Between a drone's nose shelf and its camera gimbal sit four soft dampers, and this part holds their upper ends. From its centre, the dampers button in at the corners of a 41.4 mm square; their grooves are 5 mm across and 1.2 high. The shelf offers four posts, 5.2 across, on a rectangle 23 wide and 33 fore and aft, each taking a 2.2 mm tapping screw from below. About 53 g hang on the dampers, or 2.5 N at the empty aircraft's full 4.8 g. Yearly need: 100, used in dry air.

Everything it touches lies in one plane, so this is a flat plate. The dampers' grooves set its thickness at 1.2 mm. Aluminium 5052 at that thickness is stiff enough for 2.5 N spread over four points, and a laser cuts outline and holes in one go. Tumbling takes the burr off the edges that the silicone sits on, and the plate is anodised black.

The outline is 64 × 52 with corners rounded to 5. It leaves at least 2.8 mm of metal round each 5 mm damper hole. Between the dampers, front and back, it is drawn in to 40 mm, because only the post screws need support there; their 2.5 mm holes keep over 2 mm to the edge. A 14 mm hole opens the middle.

CAD program (CadQuery, mm):

```python
"""Upper plate."""

import cadquery as cq

CLEAR = {1.7: 2, 2: 2.3, 2.2: 2.5, 2.5: 2.9, 3: 3.4}
PLATE_T = 1.2
STANDOFFS, DAMPER_PITCH, DAMPER_NECK = (23, 33), 41.4, 5
UPPER_PLATE = ((32, 13), (24.5, 26), (17.5, 26), (10, 20))
MOUNT_CORNER = 5


def mount_outline(quarter):
    half = [*quarter, *[(-x, y) for x, y in reversed(quarter)]]
    return [*half, *[(-x, -y) for x, y in half]]


plate = (
    cq.Workplane("XY")
    .polyline(mount_outline(UPPER_PLATE))
    .close()
    .extrude(PLATE_T)
    .edges("|Z")
    .fillet(MOUNT_CORNER)
    .faces(">Z")
    .workplane(origin=(0, 0, 0))
    .hole(2 * 7)
    .faces(">Z")
    .workplane(origin=(0, 0, 0))
    .rarray(DAMPER_PITCH, DAMPER_PITCH, 2, 2)
    .hole(DAMPER_NECK)
    .faces(">Z")
    .workplane(origin=(0, 0, 0))
    .rarray(*STANDOFFS, 2, 2)
    .hole(CLEAR[2.2])
)

result = plate
```
